Each ROV carries two strobe beacons on its foam float, each inside a guard cage. We need the piece that holds the beacon there, 24 a year.

Take the cage's foot as datum. The cage is 62 mm high and open at the top, 48 mm square inside, with a 3 mm floor and a 9 mm hole in its middle. Under that hole the float has an M8 threaded insert, 45 mm deep. Nothing else holds the cage, so your part must hold it too.

The beacon has an M28 × 1.5 stem, 10 mm long, under a 32 mm shoulder, and rises 24 mm above the shoulder. It must stay below the cage's top. It is unscrewed by hand to change its cell. Expect sea water to 3,000 m and light knocks.

One M8 screw can hold base, cage and float together if its head lies under the beacon. That makes the part a cup, 38 mm across and 26 mm high, turned from acetal. Acetal doesn't corrode, and a thread in it can be undone by hand after long spells in the sea.

The floor is 7 mm thick with a 9 mm hole, and clamps the cage's floor to the float. An M8 cap head stands 8 mm high, so it ends 15 mm up. The beacon's stem reaches down to 16 mm, which leaves 1 mm between them.

The M28 × 1.5 thread has 5 mm of wall round it. The 38 mm body leaves 5 mm to the cage on each side. With the beacon in, the top stands at 3 + 26 + 24 = 53 mm, 9 mm below the cage's rim.

A 4 mm hole through the wall, centred 11 mm above the cup's own foot, lets the sea in between floor and stem. Without it, if the beacon's shoulder seals on the cup, air at 1 bar stays inside, and the 30 MPa outside at 3,000 m puts 2 × 30 × 19² / (19² − 14²) = 131 MPa into the wall, about twice what acetal bears.

CAD program (build123d, mm):

```python
"""Beacon base. Its foot is at z = 0, and lies on the cage's floor, 3 mm above the cage's foot."""

from build123d import *

BEACON_THREAD = (28, 1.5)
BEACON_BASE = 26
BEACON_VENT = (4, 11)  # diameter, and height above the foot
CLEAR = {3: 3.4, 4: 4.5, 5: 5.5, 6: 6.6, 8: 9, 10: 11, 20: 22}


def turned(*corners, mode=Mode.ADD):
    """Revolves a half section about Z. A corner is (diameter, z), or (diameter, z, chamfer)."""
    points, outline = [Vector(c[0] / 2, c[1]) for c in corners], []
    for k, (corner, point) in enumerate(zip(corners, points)):
        neighbours = (points[k - 1], points[(k + 1) % len(points)])
        outline += [point + (n - point).normalized() * corner[2] for n in neighbours] if len(corner) > 2 else [point]
    with BuildSketch(Plane.XZ) as section:
        Polygon(*outline, align=None)
    revolve(section.sketch, Axis.Z, mode=mode)


with BuildPart() as part:
    turned((CLEAR[8], 0), (38, 0, 0.5), (38, BEACON_BASE, 1), (BEACON_THREAD[0], BEACON_BASE), (BEACON_THREAD[0], 7), (CLEAR[8], 7))
    with Locations((19, 0, BEACON_VENT[1])):  # through one wall, to let the sea in under the stem
        Cylinder(BEACON_VENT[0] / 2, 12, rotation=(0, 90, 0), mode=Mode.SUBTRACT)

result = part.part
```
